Bottom of a child's lamp, standing on the table; the works should show through it. 50,000 a year. Millimetres from lamp axis and table, +y rear:
- Gear pins 2x14, as (x,y,gear underside): from z 1.1 (-14.08,-12.62,3.4), (-10.91,-23.67,3.4), (-1.85,-27.90,5.9), (7.06,-23.36,8.4), (24.65,2.33,3.4), (19.35,10.81,3.4); from z 6.5 (13.14,-8.79,10.9), (0,-17,10.9).
- Colour gear: bore 3.8, (7.28,21.31), underside 1.8.
- Motor along y: x -21.23, z 9.6, y -6.62 to 18.38, 15.1 high, end bosses 6.1.
- Gear housing at z 14.2: 2.2 screws (23,-17), (-0.5,10.5); 3.2 holes (28,-10), (-22,-22.5).
- Board at z 8.3: 2.2 holes (-7.5,17.5), (21.8,21.4), (-7.8,32.5).
- Lift rods 4.4, (±7.4,7.8), reaching z 1.6.
- Cover: 81 across at z 11.5; 4.8 screw bosses ending at z 24, radius 34.2, from -57° every 90°. Its tongue, 27.6 wide, hangs inside the tray's front wall down to z 6.5, outer face at radius 38.45 at the seam; two pads on it, 7.6 wide at x ±8.8, reach radius 38.7, and a rib of the tray backs it between them.
- USB grip 12.35x6.5, rear, z 11.5.
- Hand load: 50 N on the cam gear at (7.92,-7.08).

The works must show, and many seats must keep their places in one piece, so this is a clear PC moulding with a 1.8 mm floor and a 1.7 mm wall at the seam.

Each gear pin stands in a hole with three small ribs, 0.04 mm tight. A full press fit would strain the PC all round and could craze it. The pin bosses end 0.1 mm below the gears.

The cover's bosses stand in radial slots, 4.8 × 5.2 mm, on four pillars. The slots centre the cover even if the two pieces shrink differently. Ribs tie the pillars to the wall, and their screws enter from below.

The motor lies on two pads, with its end bosses in two forks. Tapered dowels rise to z 23, so they guide the housing before it reaches the pins.

A post under the cam takes the hand load: 50 N / 7.1 mm² = 7 MPa. The rear port leans in 3° where the mould halves shut.

CAD program (CadQuery, mm):

```python
"""Tray."""

import math
import cadquery as cq

AXIS = (0, 0)
DRAFT = 0.6  # degrees, on bosses, bores and other deep faces
SHUT_OFF = 3  # degrees, on the edges of notches where the halves of a mould shut on each other
RIB_GRIP = 0.04
PLAY, PIN_PLAY = 0.2, 0.12  # clearance of a running fit, on the diameter; less under the small gears, to keep their teeth in mesh


def polar(radius, angle, origin=AXIS):
    return (origin[0] + radius * math.cos(math.radians(angle)), origin[1] + radius * math.sin(math.radians(angle)))


def circle_of(count, radius, first=0, origin=AXIS):
    return [polar(radius, first + 360 * k / count, origin) for k in range(count)]


def bearing(a, b):
    return math.degrees(math.atan2(b[1] - a[1], b[0] - a[0]))


BASE_R = 40.5
SEAM_Z = 11.5
BASE_WALL = 1.7
FOOT_R = 40.2
FOOT_EDGE = 1.2
PAD_T = 0.25
TRAY_RIB_W = 0.9
FLOOR_Z = 1.8
PILLAR_CIRCLE, PILLAR_FIRST = 34.2, -57
PILLARS = circle_of(4, PILLAR_CIRCLE, PILLAR_FIRST)
PILLAR_D, PILLAR_Z, PILLAR_SEAT, PILLAR_NEST = 7.5, 24, 1.4, 0.8
NEST_L, PILLAR_HOLE = 5.2, 2.6  # the nests are radial slots, which centre the cover however it shrinks; screw holes to ISO 273 medium
PORT_W, PORT_H, PORT_R = 13.6, 7.6, 1  # room for the largest grip of a USB Type-C plug, 12.35 x 6.5, at the rear
PC_PILOT = 1.9
SCREW_WELL = 4.8
SCREW_BOSS = 4.8
SHAFT_AT = (0, -4.5)
MODULE = 0.5
SHIFT = 0.3
Z_WORM_GEAR, Z_WHEEL, Z_PINION, Z_CAM, Z_TALL, Z_HEX, Z_IDLER, Z_LED = 18, 28, 12, 36, 26, 24, 28, 36
PIN_D = 2
PIN_Z = 1.1
HIGH_PIN_Z = 6.5
HUB_D = 4.4
TIER = 2.5
END_PLAY = 0.1
THRUST = 0.2
TIERS = [3.6 + TIER * k for k in range(4)]  # undersides of the four layers of wheels


def tier_seat(tier):
    return TIERS[0] + TIER * tier - THRUST - END_PLAY


def centres(a, b):
    return MODULE * (a + b) / 2


TALL_AT = polar(centres(Z_HEX, Z_TALL), -90, SHAFT_AT)
CAM_AT = polar(centres(Z_TALL, Z_CAM), 32, TALL_AT)
THIRD_AT = polar(centres(Z_TALL, Z_PINION), -42, TALL_AT)
SECOND_AT = polar(centres(Z_WHEEL, Z_PINION), 207, THIRD_AT)
FIRST_AT = polar(centres(Z_WHEEL, Z_PINION), 155, SECOND_AT)
WORM_GEAR_AT = polar(centres(Z_WHEEL, Z_WORM_GEAR), 106, FIRST_AT)
COLOUR_A = polar(centres(Z_CAM, Z_WHEEL), 44, CAM_AT)
COLOUR_B = polar(centres(Z_WHEEL, Z_PINION), 122, COLOUR_A)
LED_GEAR_AT = polar(centres(Z_IDLER, Z_LED), 139, COLOUR_B)
PINS = [(WORM_GEAR_AT, 0), (FIRST_AT, 0), (SECOND_AT, 1), (THIRD_AT, 2), (COLOUR_A, 0), (COLOUR_B, 0)]
HIGH_PINS = [CAM_AT, TALL_AT]  # these stand on taller seats
MOTOR_FLATS = 15.1
MOTOR_BODY = 25
MOTOR_CAP = 5
MOTOR_BOSS = 6.1
WORM_D = 5
WORM_MESH = 6
MOTOR_X = WORM_GEAR_AT[0] - (WORM_D / 2 + MODULE * (Z_WORM_GEAR / 2 + SHIFT))
MOTOR_Y, MOTOR_Z = WORM_GEAR_AT[1] + WORM_MESH, 9.6
CRADLE_W, CRADLE_WALL, CRADLE_PLAY = 8.8, 1.3, 0.1
HOUSING_Z = 14.2
HOUSING_SCREWS = [(23, -17), (-0.5, 10.5)]
DOWELS, DOWEL_D, DOWEL_TOP = [(28, -10), (-22, -22.5)], 3.2, 23  # they take the housing before it meets the round shafts
CAM_TRACK = 5.5
FOOT_AT = polar(CAM_TRACK, bearing(CAM_AT, SHAFT_AT), CAM_AT)
RODS = [(-7.4, 7.8), (7.4, 7.8)]
ROD_D = 4.4
ROD_BOSS_D = 6.9
ROD_BOSS_Z = 9.4
BOARD_Z = 8.3
BOARD_T = 1.6
BOARD_R = 37.7
BOARD_TOP = BOARD_Z + BOARD_T
BOARD_PEGS, BOARD_HOLE = [(-7.5, 17.5), (21.8, 21.4), (-7.8, 32.5)], 2.2
STUB_D = 3.6


def lean(height, draft=DRAFT):
    return abs(height) * math.tan(math.radians(draft))


def boss(d, root, tip, places=(AXIS,), draft=DRAFT):
    """Round bosses or cored holes, d across at the height root and narrowing toward the height tip."""
    cone = cq.Solid.makeCone(
        d / 2,
        d / 2 - lean(tip - root, draft),
        abs(tip - root),
        cq.Vector(0, 0, root),
        cq.Vector(0, 0, 1 if tip > root else -1),
    )
    return cq.Workplane("XY").pushPoints(places).eachpoint(lambda loc: cone.moved(loc))


def plain(d, low, high, places=(AXIS,)):
    """Short or gripping rounds, which go without draft."""
    return cq.Workplane("XY", origin=(0, 0, low)).pushPoints(places).circle(d / 2).extrude(high - low)


def pilot(mouth, floor, places, d):
    """Cored holes in which the tapping screws cut their threads."""
    return boss(d + 0.05, mouth, floor, places)


def ribbed_bore(d, low, high, places, rib=0.5):
    """Holes that centre a pin of diameter d on three ribs, which crush where the pin is the larger."""
    ribs = [point for place in places for point in circle_of(3, (d + rib) / 2, origin=place)]
    return plain(d + PIN_PLAY, low, high, places).cut(plain(rib, low, high, ribs))


def lead_in(d, z, way, places=(AXIS,), size=0.3):
    """Chamfers the mouth of a hole that opens at z, upward (way 1) or downward (-1)."""
    return boss(d + 2 * size, z, z - way * size, places, draft=45)


def peg(d, root, tip, places=(AXIS,), nose=0.3):
    """Straight pegs with a chamfered nose."""
    shoulder = tip - nose
    return plain(d, root, shoulder, places).union(boss(d, shoulder, tip, places, draft=45))


def ring(points):
    """A half section, from radii and heights, turned about the z axis."""
    return cq.Workplane("XZ").polyline(points).close().revolve(360, (0, 0, 0), (0, 1, 0))


def block(width, depth, root, tip, at=AXIS, angle=0, draft=DRAFT):
    """A rib, width x depth at root, that narrows toward tip."""
    return (
        cq.Workplane("XY", origin=(at[0], at[1], root))
        .transformed(rotate=(0, 0, angle))
        .rect(width, depth)
        .extrude(tip - root, taper=draft)
    )


def port(depth=5):
    """Widest at the seam: its sides lean in, in the tray as in the cover."""
    wide, high = PORT_W / 2, PORT_H / 2
    narrow = wide - lean(high, SHUT_OFF)
    return (
        cq.Workplane("XZ", origin=(0, BOARD_R - 1, SEAM_Z))
        .polyline([(-narrow, -high), (narrow, -high), (wide, 0), (narrow, high), (-narrow, high), (-wide, 0)])
        .close()
        .extrude(-depth)
        .edges("|Y and (>Z or <Z)")
        .fillet(PORT_R)
    )


inside = BASE_R - BASE_WALL
tray = ring([(0, 0), (FOOT_R, 0), (BASE_R, SEAM_Z), (inside, SEAM_Z), (inside - 0.2, FLOOR_Z), (0, FLOOR_Z)])
tray = tray.faces("<Z").edges().fillet(FOOT_EDGE)
tray = tray.edges(cq.selectors.BoxSelector((-1, -1, FLOOR_Z - 0.01), (1, 1, FLOOR_Z + 0.01))).fillet(0.5)

# rib behind the middle of the front wall
tray = tray.union(
    ring([(inside - 0.2 - PAD_T, FLOOR_Z), (inside + 0.5, FLOOR_Z), (inside + 0.5, SEAM_Z), (inside - PAD_T, SEAM_Z)])
    .intersect(block(TRAY_RIB_W + lean(SEAM_Z), BASE_R / 2, FLOOR_Z, SEAM_Z, (0, -BASE_R)))
)

# pillars for the four closing screws, tied to the wall
tray = tray.union(boss(PILLAR_D, FLOOR_Z, PILLAR_Z + PILLAR_NEST, PILLARS))
for place in PILLARS:
    angle = bearing(AXIS, place)
    tray = tray.union(block(2.6, 4.8, FLOOR_Z, SEAM_Z, polar(inside - 0.6, angle), angle))
nests = (
    cq.Workplane("XY", origin=(0, 0, PILLAR_Z))
    .polarArray(PILLAR_CIRCLE, PILLAR_FIRST, 360, len(PILLARS))
    .slot2D(NEST_L, SCREW_BOSS)
    .extrude(PILLAR_NEST)
)
tray = (
    tray.cut(boss(SCREW_WELL + 0.2, 0, PILLAR_Z - PILLAR_SEAT, PILLARS))
    .cut(plain(PILLAR_HOLE, PILLAR_Z - PILLAR_SEAT, PILLAR_Z, PILLARS))
    .cut(nests)
)

# seats of the round shafts: three ribs hold each upright without the strain that would craze the PC; the gear housing and the cam shut them in
for place, tier in PINS:
    tray = (
        tray.union(boss(HUB_D + 0.1, FLOOR_Z, tier_seat(tier), [place]))
        .cut(ribbed_bore(PIN_D - RIB_GRIP, PIN_Z, tier_seat(tier), [place]))
        .cut(lead_in(PIN_D - PIN_PLAY, tier_seat(tier), 1, [place]))
    )
tray = (
    tray.union(boss(HUB_D + 0.1, FLOOR_Z, tier_seat(2), HIGH_PINS))
    .union(boss(PIN_D + 2.05, tier_seat(2), tier_seat(3), HIGH_PINS, draft=1))
    .cut(ribbed_bore(PIN_D - RIB_GRIP, HIGH_PIN_Z, tier_seat(3), HIGH_PINS))
    .cut(lead_in(PIN_D - PIN_PLAY, tier_seat(3), 1, HIGH_PINS))
    .cut(boss(HUB_D / 2, 0, HIGH_PIN_Z - 1.5, HIGH_PINS))
    .union(peg(STUB_D, FLOOR_Z, TIERS[0] + 0.8, [LED_GEAR_AT]))
    .union(boss(3.2, FLOOR_Z, tier_seat(3), [FOOT_AT]))  # backs the cam when a hand presses on the dome
)

# guides of the carriage's rods
tray = (
    tray.union(boss(ROD_BOSS_D, FLOOR_Z, ROD_BOSS_Z, RODS))
    .cut(boss(ROD_D + PLAY, ROD_BOSS_Z, PIN_Z, RODS))
    .cut(lead_in(ROD_D + PIN_PLAY, ROD_BOSS_Z, 1, RODS, 0.5))
)

# dowels and posts of the gear housing, posts of the board
tray = (
    tray.union(boss(DOWEL_D, FLOOR_Z, DOWEL_TOP - 1, DOWELS))
    .union(boss(DOWEL_D - 2 * lean(DOWEL_TOP - 1 - FLOOR_Z), DOWEL_TOP - 1, DOWEL_TOP, DOWELS, draft=35))
    .union(boss(SCREW_BOSS, FLOOR_Z, HOUSING_Z, HOUSING_SCREWS))
    .cut(pilot(HOUSING_Z, FLOOR_Z + 1, HOUSING_SCREWS, PC_PILOT))
    .union(boss(4, FLOOR_Z, BOARD_Z, BOARD_PEGS))
    .union(peg(BOARD_HOLE - PIN_PLAY, BOARD_Z, BOARD_TOP + 0.6, BOARD_PEGS))
)

# motor cradle: two pads and two forks for the motor's bearing bosses
for y in (4, MOTOR_BODY - MOTOR_CAP - 3):
    tray = tray.union(block(CRADLE_W, 2, FLOOR_Z, MOTOR_Z - MOTOR_FLATS / 2, (MOTOR_X, MOTOR_Y + y), draft=0))
for y, top in ((-CRADLE_WALL / 2 - CRADLE_PLAY, HOUSING_Z), (MOTOR_BODY + CRADLE_WALL / 2 + CRADLE_PLAY, MOTOR_Z + 2)):
    slope = lean(top - MOTOR_Z)
    notch = (
        cq.Workplane("XY", origin=(MOTOR_X, MOTOR_Y + y, MOTOR_Z))
        .rect(MOTOR_BOSS + 0.1, 2 - 2 * slope)
        .workplane(offset=top - MOTOR_Z)
        .rect(MOTOR_BOSS + 0.1 + 2 * slope, 2)
        .loft(ruled=True)
    )
    saddle = (
        cq.Workplane("XZ", origin=(MOTOR_X, MOTOR_Y + y, MOTOR_Z))
        .circle(MOTOR_BOSS / 2 + 0.05)
        .extrude(1.8 / 2, both=True)
    )
    tray = (
        tray.union(block(CRADLE_W + 0.2, CRADLE_WALL, FLOOR_Z, top, (MOTOR_X, MOTOR_Y + y)))
        .cut(notch)
        .cut(saddle)
    )

result = tray.cut(port())
```
